Design the rotating shell of an outer-rotor motor in a robot joint: it holds fourteen magnets round the stator, closes their magnetic circuit and drives the shaft with up to 1.9 N m at 3,000 rpm. Zero is the rear face of the shaft's 26.97 mm flange, which has four M2.5 threads on a 22.5 mm circle; a 17 mm collar goes on behind it. The magnets form a ring 62.95 mm outside, from 4.7 to 23.7 mm, each about 12 mm wide. The fixed casing's bore is 70 mm. Fixed screw heads end 2 mm in front of zero, and the stator's windings, 30.6 mm across at their inside, begin at 1.7 mm. 2,000 a year.

The shell is part of the magnetic circuit, so it is steel, and a free-cutting grade suits a part that is nearly all turning. Half of each magnet's flux, from a strip about 6 mm wide, returns through a wall 3 mm thick, so it is about twice as dense there as at the magnet. The wall therefore takes all the room there is, from the 63 mm magnet seat to 69 mm outside, with 0.5 mm left to the casing.

A ledge 1 mm high stops the magnets at 4.7 mm when they are glued in.

The 2 mm web is stepped. Near the shaft it lies behind the flange, for the screws. Farther out it lies 1.3 mm forward, which leaves 1 mm to the windings and 0.7 mm to the screw heads in front. The same step forms a recess that centres the cup on the flange.

The part in build123d (millimetres):

```python
"""Rotor cup large. z runs to the rear; the brief's zero, the rear face of the shaft's flange, lies at z = 61.75 (d.cup_seat)."""

import math
from collections import namedtuple
from build123d import *

RATIO = 100
EFFICIENCY = 0.7
BAND_SHEET = 0.8
NECK_END = 14
LEAD_IN = 0.5
SNUG = 0.01  # on the diameter: the play of a drive's casing in the arm; not used for this part
CLAMP_DISC = 3
RELIEF = 0.4
SHIM = 0.3
ROLLER_FRONT = NECK_END + SHIM
SEAL_RIM = 2
SEAL_GAP = 0.5
SHAFT_FLANGE = 3
CUP_WEB, MAGNET, AIR_GAP, END_TURN, SUPPORT, SUPPORT_PILOT = 2, 2, 0.5, 3, 4, 1.5
WAVE_WASHER = 0.8
PILLAR = 18
SENSOR = 0.9
SENSOR_GAP = 0.4
RING_CARRIER = 1.4
RING_MAGNET = 0.8
BUS_PITCH = 2.5
TUBE_GAP = 1


def spaced(count, first=0):
    return [first + 360 * k / count for k in range(count)]


class Drive:
    """One size of joint drive. Round sizes are diameters; the levels along the axis follow from the parts, front to back."""

    def __init__(self, **sizes):
        vars(self).update(sizes)
        self.neck, self.spigot = self.barrel - 2 * BAND_SHEET, self.barrel - 4
        self.roller_back = ROLLER_FRONT + self.roller[2]
        self.floor = NECK_END - self.nested if self.nested else self.roller_back + SHIM  # a nested flexspline reaches forward through the bearing
        self.disc_back = self.floor + CLAMP_DISC
        self.boss_front = self.disc_back + self.friction_shim
        self.gear_back = self.boss_front + self.cup_length
        self.gear_front = self.gear_back - self.gear_width
        self.plate_back = self.gear_back + SEAL_GAP + self.shaft_seal[2]
        self.cup_seat = self.plate_back + SEAL_GAP + SHAFT_FLANGE
        self.web_front = self.gear_back + SEAL_RIM + 3.7  # clear of the gear screws' heads
        self.web_back = self.web_front + CUP_WEB
        self.post_front = self.cup_seat + CUP_WEB + 3  # clear of the rotor screws' heads
        self.stack_front = self.web_back + 1 + END_TURN
        self.stack_back = self.stack_front + self.stack
        self.support_front = self.stack_back + END_TURN + 0.8
        self.casing_back = self.support_front + SUPPORT_PILOT
        self.back = self.support_front + SUPPORT
        self.board_at = self.back + PILLAR
        self.tube_end = self.board_at - TUBE_GAP
        self.ring_at = self.board_at - SENSOR - SENSOR_GAP - RING_MAGNET - RING_CARRIER
        self.hub_front, self.hub_back = self.back + WAVE_WASHER, self.ring_at + RING_CARRIER - 0.1
        self.tube_seat = self.hub_back - 0.3 - self.tube_ball[2]
        self.shaft_end = self.tube_seat - 0.5
        self.rotor = self.gear - 1
        self.magnet_seat = self.rotor - 2 * self.back_iron  # the cup's wall carries half a pole's flux, with about 1 T in the air gap
        self.cup_floor, self.stator = self.magnet_seat - MAGNET, self.magnet_seat - 2 * (MAGNET + AIR_GAP)
        self.shaft, self.tube = self.ball[0], self.tube_ball[0]
        self.hub_bore, self.tube_stub, self.square, self.ring_seat = self.shaft - 0.5, self.tube - 0.5, self.shaft + 3, self.shaft + 2
        self.cup_circle, self.shaft_flange, self.cup_boss = self.shaft + 7.5, self.shaft + 12, self.post + 1.5
        self.bus_span = (self.bus_pins / 2 - 1) * BUS_PITCH
        self.retainer_circle, self.back_circle = (self.roller[1] + self.seat) / 2, (self.gear + self.casing) / 2
        # gear_torques: nominal at a steady 2000 rpm, permissible average, repeated peak. A joint gives the lesser of what its gear bears and what its motor has left behind the seal.
        self.rated, self.peak = (min(gear, math.floor(10 * (motor - self.seal_drag) * RATIO * EFFICIENCY) / 10) for gear, motor in zip(self.gear_torques[1:], self.motor))


BIG_CORE = dict(roller=(50, 66, 8), seal=(55, 62, 4), ball=(15, 24, 5), ball_name="6802", tube_ball=(10, 15, 4), tube_ball_name="6700", shaft_seal=(18, 24, 3), post=28,
                seat_play=SNUG, friction_shim=0.15, wave_strip=0.25, board=64, board_circles=(55, 62), bus_pins=10, core="large")
LARGE = Drive(
    name="large", barrel=93, casing=82, seat=82, nested=0, dish=5, size=20, cup_kind="long", gear=70, gear_circle=62, gear_screws=(12, 16), gear_width=7.5, cup=51, cup_length=29,
    boss=(16, 32, 3), boss_screws=(8, 5, 16, 24), disc_screws=(12, 42), retainer_screws=(12, 3), o_ring=(54, 1), back_screw=3, link_angles=(30, 60, 90, 125, 150, 210, 235, 270, 300, 330),
    gear_torques=(52, 64, 107), motor=(0.91, 1.9, 14.5), stack=19, back_iron=3, zero_angle=252, seal_drag=0.02, brake=56, brake_torque=1.3, pillar_circle=BIG_CORE["board_circles"][1], **BIG_CORE)


def polar(d, angle, z=0):
    """The point at that angle on a circle of diameter d."""
    return Vector(d / 2 * math.cos(math.radians(angle)), d / 2 * math.sin(math.radians(angle)), z)


def broken(section):
    """A half section of (diameter, z) or (diameter, z, chamfer) corners, as (radius, z) points with the chamfers cut."""
    corners, points = [Vector(c[0] / 2, c[1]) for c in section], []
    for k, (corner, at) in enumerate(zip(section, corners)):
        sides = (corners[k - 1], corners[(k + 1) % len(corners)])
        points += [at + (side - at).normalized() * corner[2] for side in sides] if len(corner) > 2 else [at]
    return [(p.X, p.Y) for p in points]


def half(section, frame=Plane.XY):
    """The face of a half section, to be revolved about the frame's z."""
    return Face(Wire.make_polygon([frame.from_local_coords((r, 0, z)) for r, z in broken(section)]))


def turned(section, frame=Plane.XY):
    return Solid.revolve(half(section, frame), 360, Axis(frame.origin, frame.z_dir))


Bore = namedtuple("Bore", "at way d depth through tap thread sink ream", defaults=(True, 0, 0, 0, False))


def on_face(circle, z, angles, way):
    return [(polar(circle, a, z), Vector(0, 0, way)) for a in angles]


def plain(spots, d, depth, through=True):
    return [Bore(at, way, d, depth, through) for at, way in spots]


def drill(holes, frame=Plane.XY):
    """Cuts the holes in the part that is being built."""
    cutters = []
    for h in holes:
        mouth = [(h.tap, 0), (h.tap, h.thread), (h.d, h.thread)] if h.tap else [(h.sink, 0), (h.d, (h.sink - h.d) / 2)] if h.sink else [(h.d, 0)]
        section = list(dict.fromkeys([(0, 0), *mouth, (h.d, h.depth), (0, h.depth)]))
        cutters.append(turned(section, Plane(h.at, z_dir=h.way)).moved(frame.location))
    add(cutters, mode=Mode.SUBTRACT)


def rotor_cup_section(d, channel=True):
    """The motor's back iron. A recess in its web centres it on the shaft's flange; a channel in its floor clears the stator's end turns."""
    inside, rim, bore, boss = d.magnet_seat, d.stack_back + 0.5, d.shaft + 2 + RELIEF, d.cup_seat + CUP_WEB
    floor = [(d.cup_floor, d.web_back), (d.cup_boss, d.web_back), (d.cup_boss, boss)] if channel else [(d.cup_floor, boss)]
    return [(bore, d.cup_seat), (d.shaft_flange, d.cup_seat), (d.shaft_flange, d.web_front, 0.3), (d.rotor, d.web_front, LEAD_IN), (d.rotor, rim, 0.3), (inside, rim, 0.3),
            (inside, d.stack_front), (d.cup_floor, d.stack_front), *floor, (bore, boss)]


def cup_spots(d, z):
    return on_face(d.cup_circle, z, spaced(4, 45), -1)


def rotor_cup_holes(d):
    return plain(cup_spots(d, d.cup_seat + CUP_WEB), 2.7, CUP_WEB)


d = LARGE

with BuildPart() as cup:
    revolve(half(rotor_cup_section(d)))
    drill(rotor_cup_holes(d))

result = cup.part
```
